The upright at the front of a warehouse robot carries handles, a lamp button and a screen, and hides their cables. 500 a year. Heights in mm from its lower end.

- Stands on a steel foot plate; a 2.5 kg screen head bolts on top, at 968. Both must come off with hand tools.
- Passes through a deck opening 120 wide and 72 deep.
- Handles: on each side, two 11.6 diameter pins enter by 30, at 768 and 948, and must be held without play. People push and lean with 300 N, 858 up.
- Front, at 681: a lamp button with a 22 mm threaded body.
- Back, at the same height: an 84 x 134 hatch with a loudspeaker and a button, fixed by four M4 screws.
- Six cables come down inside from the head.

A constant section with built-in fixings suits an extrusion, and about 480 m a year justifies a die. The mast is 6063-T6, 118 x 70 mm with 2.5 mm walls, sawn to 968 mm, milled, drilled and powder coated.

Each corner holds a screw port of 6.8 mm bore, tapped M8 for 26 mm at both ends, so foot and head bolt on without welding. A 300 N push at 858 mm makes 257 N m at the foot. Two screws, 54 mm from the other pair, then carry about 2,400 N each. The wall itself sees only about 11 MPa.

Inside each side wall runs a 4 mm fin, just behind the handle pins. The pins enter through 12 mm holes. An M5 screw, put in through a 10 mm hole in the back, pulls each pin against the fin and takes out the play.

The back has a 58 x 106 mm window under the hatch, with M4 clinch nuts around it. The middle stays open for the cables.

CAD program (build123d, mm):

```python
"""Mast."""

import functools
from build123d import *

PLATE_T = 7.94
CLEAR = {3: 3.4, 4: 4.5, 5: 5.5, 6: 6.8, 8: 9}  # clearance holes
CLINCH = {3: (4.2, 6.3, 1.5), 4: (5.4, 7.9, 2), 5: (6.4, 8.7, 2), 6: (8.7, 11, 4), 8: (10.5, 12.7, 5.5)}  # self-clinching nuts: shank, body, height
MAST_SEAT_Z = 100
PANEL_HOLE = {22: 22.5, 19: 19.5}
MAST_W = 118
MAST_TOP = 1084
MAST_D, MAST_WALL, MAST_R, PORT_D, PORT_WALL, PORT_SLIT, PORT_THREAD = 70, 2.5, 8, 6.8, 3.5, 3.4, 26
FIN, HANDLE_SCREW_X, ACCESS_D = (26, 4), 37, 10
HANDLE_Z = 974
HANDLE_PITCH = 180
HANDLE_PIN = (11.6, 30)
HANDLE_HOLE = 12
LAMP_Z = 797
HATCH_WINDOW = (58, 106)
HATCH_SCREW = (72, 120)
FOOT_Z = MAST_SEAT_Z + PLATE_T
MAST_Z0 = FOOT_Z + PLATE_T
MAST_L = MAST_TOP - MAST_Z0
SUB = Mode.SUBTRACT


def plan(z=0):
    return Plane.XY.offset(z)


def face_on(y=0):
    return Plane.XZ.offset(-y)


def side_on(x=0):
    return Plane.YZ.offset(x)


def four(w, h, at=(0, 0)):
    """The corners of a w x h pattern."""
    return [(at[0] + i * w / 2, at[1] + j * h / 2) for j in (-1, 1) for i in (-1, 1)]


def both(*points):
    """Each point, and its mirror image across the second axis."""
    return [(i * u, v) for u, v in points for i in (-1, 1)]


def discs(plane, points, d):
    with BuildSketch(plane) as sketch:
        with Locations(*points):
            Circle(d / 2)
    return sketch.sketch


def panes(plane, points, w, h, r=0):
    """Rectangles with corners r; a radius of half the height makes slots."""
    with BuildSketch(plane) as sketch:
        with Locations(*points):
            if not r:
                Rectangle(w, h)
            elif 2 * r >= min(w, h):
                SlotOverall(max(w, h), min(w, h), rotation=90 * (h > w))
            else:
                RectangleRounded(w, h, r)
    return sketch.sketch


def holes(plane, points, d, depth=10):
    """Round holes, depth to each side of the plane."""
    extrude(discs(plane, points, d), amount=depth, both=True, mode=SUB)


def windows(plane, points, w, h, r=0, depth=10):
    extrude(panes(plane, points, w, h, r), amount=depth, both=True, mode=SUB)


PORTS = four(MAST_W - 2 * MAST_R, MAST_D - 2 * MAST_R)
HANDLE_ENDS = [HANDLE_Z + i * HANDLE_PITCH / 2 for i in (-1, 1)]
HANDLE_SCREWS = both(*[(HANDLE_SCREW_X, z) for z in HANDLE_ENDS])


@functools.cache
def mast_section():
    """The extrusion: a screw port in each corner, and a fin on each side wall for the handles."""
    with BuildSketch() as section:
        RectangleRounded(MAST_W, MAST_D, MAST_R)
        RectangleRounded(MAST_W - 2 * MAST_WALL, MAST_D - 2 * MAST_WALL, MAST_R - MAST_WALL, mode=SUB)
        with Locations(*PORTS):
            Circle(PORT_D / 2 + PORT_WALL)
        with Locations(*both((MAST_W / 2 - MAST_WALL - FIN[0] / 2 + 0.5, HANDLE_PIN[0] / 2 + FIN[1] / 2))):
            Rectangle(FIN[0] + 1, FIN[1])
        for x, y in PORTS:
            with Locations(Location((x, y, 0), 45 if x * y > 0 else -45)):
                Circle(PORT_D / 2, mode=SUB)
                Rectangle(10, PORT_SLIT, align=(Align.MAX if x > 0 else Align.MIN, Align.CENTER), mode=SUB)
    return section.sketch


up = lambda points: [(u, z - MAST_Z0) for u, z in points]
back = face_on(MAST_D / 2)
with BuildPart() as mast:
    extrude(mast_section(), amount=MAST_L)
    for z in (0, MAST_L):
        holes(plan(z), PORTS, 8, PORT_THREAD)
    holes(face_on(-MAST_D / 2), up([(0, LAMP_Z)]), PANEL_HOLE[22], 4)
    windows(back, up([(0, LAMP_Z)]), *HATCH_WINDOW, 8, 4)
    holes(back, up(four(*HATCH_SCREW, (0, LAMP_Z))), CLINCH[4][0], 4)
    holes(back, up(HANDLE_SCREWS), ACCESS_D, 4)
    holes(face_on(HANDLE_PIN[0] / 2), up(HANDLE_SCREWS), CLEAR[5], FIN[1] + 1)
    for x in (-MAST_W / 2, MAST_W / 2):
        holes(side_on(x), up([(0, z) for z in HANDLE_ENDS]), HANDLE_HOLE, MAST_WALL + 1)

result = mast.part
```
